Carries a wire feeder on a robot's forearm. Datum: the middle of the feeder's underside; y points back, z up.

- Feeder: about 8 kg, on four insulating feet 10 mm high with M6 threads, at x = -87 and 38, y = ±118.
- Forearm: two pads 36 mm below the datum, at y = -110 and 10, each with two M6 threads at x = -56 and -28.
- A flat steel arm, 44 mm wide, must be bolted on along x = -42, with M6 screws at y = 75 and 120. It holds the supply hoses at y = 290, where they pull with up to 100 N.
- Stops of the arm load the feeder with about 3 g.
- The feeder and this part both come off for belt changes.
- Spatter and dust.
- Yearly need: 300.

The feet stand wide apart and high, the pads close together and low. One folded sheet joins them: a trough that rests on the pads, with a wing on each side for the feet. I cut and fold it from 4 mm 5052, which bends well and is light on the forearm, and powder coat it.

The trough fills the 26 mm between pads and feet, and its depth gives the stiffness. The hoses' pull bends it at the rear pad with 100 N x 0.28 m = 28 N m; on a section modulus of about 4,000 mm³ that is 7 MPa.

The walls stand 60 mm apart, centre to centre. Between the bends 48 mm of flat floor remain, enough for the 44 mm arm. The sheet is 270 mm long, 17 mm beyond the feet's holes at each end.

All holes are 7 mm for M6, which lets the folded wings settle onto the feet. The pad screws go in from above before the feeder is set down.

The model, in FreeCAD:

```python
"""Feeder saddle."""

import math

import FreeCAD as App
import Part
from FreeCAD import Vector

FEEDER_FEET = [(x, y) for x in (-87, 38) for y in (-118, 118)]
PACKAGE_SCREW_Y = (75, 120)
SADDLE_X, SADDLE_W, SADDLE_H, SADDLE_T, SADDLE_L, SADDLE_SPAN, ISOLATOR_H = -42, 60, 26, 4, 270, (-104, 52), 10
SADDLE_PADS = (-110, 10)
SADDLE_HOLES = (-14, 14)


def outline(points):
    """A face through corners (point, fillet radius)."""
    corners = []
    for i, (p, r) in enumerate(points):
        if not r:
            corners.append((p, p, p))
            continue
        a = (points[i - 1][0] - p).normalize()
        b = (points[(i + 1) % len(points)][0] - p).normalize()
        half = a.getAngle(b) / 2
        setback = r / math.tan(half)
        middle = p + (a + b).normalize() * (r / math.sin(half) - r)
        corners.append((p + a * setback, middle, p + b * setback))
    edges = []
    for (start, middle, end), following in zip(corners, corners[1:] + corners[:1]):
        if start != end:
            edges.append(Part.Arc(start, middle, end).toShape())
        edges.append(Part.LineSegment(end, following[0]).toShape())
    return Part.Face(Part.Wire(edges))


def drill(points, d, z, depth):
    """Cylinders that go down from z."""
    return [Part.makeCylinder(d / 2, depth, Vector(x, y, z - depth)) for x, y in points]


def folded(path, t, y0, y1):
    """Sheet of thickness t along a centre line of corners (x, z), or (x, z, inner radius) at its bends."""
    normal = Vector(0, -1, 0)
    points = [Vector(p[0], y0, p[1]) for p in path]
    ways = [(b - a).normalize() for a, b in zip(points, points[1:])]
    sides = {1: [], -1: []}
    for corner, p, before, after in zip(path, points, ways[:1] + ways, ways + ways[-1:]):
        mitre = normal.cross(before + after) * (t / 2 / (1 + before.dot(after)))
        turn = before.cross(after).dot(normal)
        for side, line in sides.items():
            r = corner[2] + t * (turn * side < 0) if len(corner) > 2 else 0
            line.append((p + mitre * side, r))
    return outline(sides[1] + sides[-1][::-1]).extrude(Vector(0, y1 - y0, 0))


TROUGH_Z = SADDLE_T - ISOLATOR_H - SADDLE_H
PACKAGE_SCREWS = [(SADDLE_X, y) for y in PACKAGE_SCREW_Y]

top, low = -ISOLATOR_H - SADDLE_T / 2, -ISOLATOR_H - SADDLE_H + SADDLE_T / 2
x0, x1 = SADDLE_X - SADDLE_W / 2, SADDLE_X + SADDLE_W / 2
saddle = folded([(SADDLE_SPAN[0], top), (x0, top, SADDLE_T), (x0, low, SADDLE_T), (x1, low, SADDLE_T), (x1, top, SADDLE_T), (SADDLE_SPAN[1], top)], SADDLE_T, -SADDLE_L / 2, SADDLE_L / 2)
holes = drill(FEEDER_FEET + [(SADDLE_X + x, y) for x in SADDLE_HOLES for y in SADDLE_PADS], 7, 0, ISOLATOR_H + SADDLE_H)
holes += drill(PACKAGE_SCREWS, 7, TROUGH_Z, SADDLE_T)

result = saddle.cut(Part.makeCompound(holes))
Part.show(result)
```
